The cylinder block of our piston motor turns against this plate, and the plate swings with it to change the stroke. Oil passes through to the block. Distances run rearward from the swing axis.

- **Block:** hollow spherical face of 250 mm radius, 104 mm across, its centre at 109 mm. Seven ports, 13 mm wide, on a 34 mm radius.
- **End housing:** curved track of 142 mm radius, 108 mm wide. The plate bears on two rails in it, from 22 to 40 mm either side of centre; between and outside them the track is cut 2 mm deeper and drains to the case. Two 12 mm supply slots, 31 mm either side of centre, run from 26 mm below the middle to 5 above.
- **Swing:** 8° up and 13° down, driven with 25.6 kN by a 25 mm ball-ended pin at 130 mm.
- **Stops:** a screw with a flat 13.4 mm tip meets each end, at an angle that changes with its setting.

Either supply may carry 400 bar while the other returns. The block then presses with 74 kN. Leakage at the centre must drain to the rear. 3,000 a year.

Both large faces slide under load, so the plate is forged in 31CrMoV9, machined, nitrided and ground: a 250 mm dome in front, a 142 mm cylinder behind.

Two kidney ports, 13 mm wide, feed the block. Lands of 2.5 mm beside them let the oil film carry an estimated 85 to 90% of the load, still to be tested. Outside lie six drained pads. If they take 15%, that is 11 kN on 1,740 mm², or 6.4 MPa.

In the back, each supply meets a recess 70 mm long, which overlaps its slot by at least 20 mm throughout the swing. Two passages lead on to each kidney. The 14 mm web between them ties in the outer wall, which 400 bar pushes outward. The sharpest corner there sees an estimated 400 MPa and needs a fatigue test.

The ends are rounded to 45 mm, so a flat stop tip meets them along a line at any setting. The pin fills the central hole, so two 5 mm drillings drain the centre.

The part in OpenSCAD (millimetres):

```openscad
// Lens plate.

$fn = 192;

DOME_APEX = 109;
DOME_RADIUS = 250;
DOME_D = 104;
TRACK_RADIUS = 142;
LENS_D = 138;
LENS_WIDTH = 108;
LENS_LENGTH = 120;
LENS_FRONT = 116;
LENS_END_RADIUS = 45;  // the rounded ends meet the flat tips of the stop screws along a line
LENS_END_Z = 133;
KIDNEY_RADIUS = 34;
KIDNEY_WIDTH = 13;
KIDNEY_ARC = 116;
KIDNEY_FLOOR = 121;
SUPPLY_X = 31;
SUPPLY_WIDTH = 12;
RECESS_LENGTH = 70;
RECESS_FLOOR = 136;
PASSAGE_END = 30;
PASSAGE_FLOOR = 120;
LENS_WEB = 14;
DOME_LAND = 2.5;
PAD_GROOVE = 3;  // drained pads outside the lands keep the block from tipping
THRUST_PADS = 6;
HUB_FLOOR = 112;
HUB_DRAIN = 5;
HUB_DRAIN_X = 18;
LENS_PLAY = 0.12;
PIN_D = 25;
eps = 1;

function leg(hypotenuse, other) = sqrt(hypotenuse^2 - other^2);

// Where the running face of block and lens lies at this radius.
function dome(r) = DOME_APEX + DOME_RADIUS - leg(DOME_RADIUS, r);

function arc_points(r, from, to, steps = 64) =
    [for (i = [0 : steps]) let (a = from + (to - from) * i / steps) r * [cos(a), sin(a)]];

// Holes that run down -z from the track.
module hole(d, depth) {
    translate([0, 0, TRACK_RADIUS - depth])
        cylinder(d = d, h = depth + eps);
}

// Curved slots on the port circle; the arc runs between the centres of their ends.
module kidneys(arc, count, start) {
    for (k = [0 : count - 1])
        rotate(start + 360 * k / count) {
            polygon(concat(
                arc_points(KIDNEY_RADIUS + KIDNEY_WIDTH / 2, -arc / 2, arc / 2),
                arc_points(KIDNEY_RADIUS - KIDNEY_WIDTH / 2, arc / 2, -arc / 2)));
            for (a = [-arc / 2, arc / 2])
                rotate(a)
                    translate([KIDNEY_RADIUS, 0])
                        circle(d = KIDNEY_WIDTH);
        }
}

DOME_INNER = KIDNEY_RADIUS - (KIDNEY_WIDTH / 2 + DOME_LAND);
DOME_OUTER = KIDNEY_RADIUS + (KIDNEY_WIDTH / 2 + DOME_LAND);
DOME_STEPS = 24;
LENS_FACE = concat(
    [for (i = [0 : DOME_STEPS])
        let (r = DOME_INNER + (DOME_D / 2 - DOME_INNER) * i / DOME_STEPS) [r, dome(r)]],
    [[DOME_D / 2 + 1.5, LENS_FRONT], [LENS_D / 2, LENS_FRONT]]);
LENS_SLOTS = [  // from, to and floor; a web between the two passages ties the outer wall in
    [-RECESS_LENGTH / 2, RECESS_LENGTH / 2, RECESS_FLOOR],
    [-PASSAGE_END, -LENS_WEB / 2, PASSAGE_FLOOR],
    [LENS_WEB / 2, PASSAGE_END, PASSAGE_FLOOR]
];

module lens_body() {
    intersection() {
        rotate_extrude()
            polygon(concat(
                [[0, HUB_FLOOR], [DOME_INNER, HUB_FLOOR]],
                LENS_FACE,
                [[LENS_D / 2, TRACK_RADIUS + 1], [0, TRACK_RADIUS + 1]]));
        rotate([90, 0, 90])
            linear_extrude(LENS_WIDTH - 2 * LENS_PLAY, center = true)
                intersection() {
                    hull()
                        for (side = [-1, 1])
                            translate([side * (LENS_LENGTH / 2 - LENS_END_RADIUS), LENS_END_Z])
                                circle(LENS_END_RADIUS);
                    circle(TRACK_RADIUS, $fn = 720);
                }
    }
}

module pad_grooves() {
    translate([0, 0, DOME_APEX])
        linear_extrude(LENS_FRONT - DOME_APEX)
            difference() {
                union() {
                    circle(DOME_OUTER + PAD_GROOVE);
                    for (k = [0 : THRUST_PADS - 1])
                        rotate(90 + 360 * k / THRUST_PADS)
                            translate([DOME_D / 2, 0])
                                square([DOME_D / 4, PAD_GROOVE], center = true);
                }
                circle(DOME_OUTER);
            }
}

module supply_slot(low, high, floor_z) {
    for (x = [-SUPPLY_X, SUPPLY_X])
        translate([x, 0, floor_z])
            linear_extrude(TRACK_RADIUS)
                hull()
                    for (y = [low + SUPPLY_WIDTH / 2, high - SUPPLY_WIDTH / 2])
                        translate([0, y])
                            circle(d = SUPPLY_WIDTH);
}

difference() {
    lens_body();
    pad_grooves();
    translate([0, 0, DOME_APEX])
        linear_extrude(KIDNEY_FLOOR - DOME_APEX)
            kidneys(KIDNEY_ARC, 2, 0);
    for (s = LENS_SLOTS)
        supply_slot(s[0], s[1], s[2]);
    hole(PIN_D, TRACK_RADIUS);
    for (x = [-HUB_DRAIN_X, HUB_DRAIN_X])
        translate([x, 0, 0])
            hole(HUB_DRAIN, TRACK_RADIUS - HUB_FLOOR + 1);
}
```
